- Eight of these hold the top plate of a small quadcopter above its deck; 80,000 a year.
- The plates' facing surfaces are 25 mm apart.
- From the deck's side an M3 screw enters 6 mm; from the top plate's side another enters 4 to 6 mm.
- Soft moulded walls slide down over the post on sleeves. The slimmest sleeve is 7.8 mm across and needs 1.3 mm of wall.
- Full thrust presses the top plate down with 40 N, about 5 N a post; crashes add side knocks.
- At assembly it is spun onto its lower screw by hand.
- Used outdoors; every gram counts.

The sleeves leave room for a post just over 5 mm across, so I turn it from 5 mm bar with no reduction to cut. Aluminium 6061-T6 keeps eight of them light, and anodising protects them outdoors.

Flight load is trivial; tightening asks more, and crashes ask most. An M3 screw at 0.3 N m pulls about 0.3 / (0.2 x 0.003) = 500 N. The knurl's grooves, about 0.2 mm deep, leave a core 4.6 mm across. Round the thread 9.6 mm² of it remains, so the stress is 52 MPa, far below yield. A side knock bends the post: the core's section modulus is 7.8 mm³, so with the foot held it yields, at 276 MPa, under 276 x 7.8 / 25 = 86 N at the top. A hard crash can bend it.

A 2.5 mm hole runs right through, and each end is tapped 10 mm deep. The screws enter 6 mm at most, so they never bottom, and both ends are alike, so the post cannot go in upside down. The outside is knurled for the fingers that spin it on. The knurl is cut, not rolled, because rolling would swell the bar and the sleeves would bind. Chamfers of 0.3 mm lead the sleeves over the ends.

The part in CadQuery (millimetres):

```python
"""Post."""

import cadquery as cq

POST_L, POST_D, POST_TAP, POST_DRILL, POST_EDGE = 25, 5, 10, 2.5, 0.3


def make_post():
    """Tapped M3 at both ends. The knurl, which stays within POST_D, is left off."""
    return (
        cq.Workplane("XY")
        .circle(POST_D / 2)
        .extrude(POST_L)
        .edges("%CIRCLE")
        .chamfer(POST_EDGE)
        .faces(">Z")
        .workplane()
        .cboreHole(POST_DRILL, 3, POST_TAP)
        .faces("<Z")
        .workplane()
        .hole(3, POST_TAP)
    )


result = make_post()
```
